A balancing cylinder swings on a fixed pin at the back of a robot. The bearing in its eye is narrower than the gap that the eye sits in; one of these fills the space on each side.

Measured along the pin from the bearing's middle:

- Bearing's inner ring: ends at 19 mm; 48.6 mm across.
- Column boss on one side, pin's head on the other: faces at 30 mm.
- Pin: 39.97 mm.
- A circlip holds the outer ring; its lugs reach in to 54.6 mm across and swing with the eye.
- A screw through the pin clamps the whole stack with up to 60 kN, so that the inner ring stands still.
- 400 a year.

This is a plain ring in compression, turned from mild steel tube and left oiled.

Its width is the gap, 30 − 19 = 11 mm. The bore is 40.1 mm, a loose slide on the pin, because the bearing and not the spacer centres the eye.

The outside diameter is the real choice. It should cover the inner ring's face but stay off everything that swings. At 48 mm it ends just inside the ring's 48.6 mm and passes 3.3 mm under the circlip's lugs.

The end faces, less their small chamfers, have 438 mm². At 60 kN they see 60,000 / 438 = 137 MPa, well below the 235 MPa at which this steel yields, so nothing harder is called for.

The part in CadQuery (millimetres):

```python
"""Eye spacer; z = 0 is its face on the bearing's inner ring, 19 mm from the bearing's middle, and z runs outward along the pin."""

import cadquery as cq

REAR_PIN_D = 40
EYE_W = 60

EYE_BEARING = (REAR_PIN_D, 68, 38)
SPACER_W = (EYE_W - EYE_BEARING[2]) / 2

result = (
    cq.Workplane("XY")
    .circle(24)
    .circle(REAR_PIN_D / 2 + 0.05)
    .extrude(SPACER_W)
    .edges("%CIRCLE")
    .edges(cq.selectors.RadiusNthSelector(0))
    .chamfer(0.5)
    .edges("%CIRCLE")
    .edges(cq.selectors.RadiusNthSelector(-1))
    .chamfer(0.3)
)
```
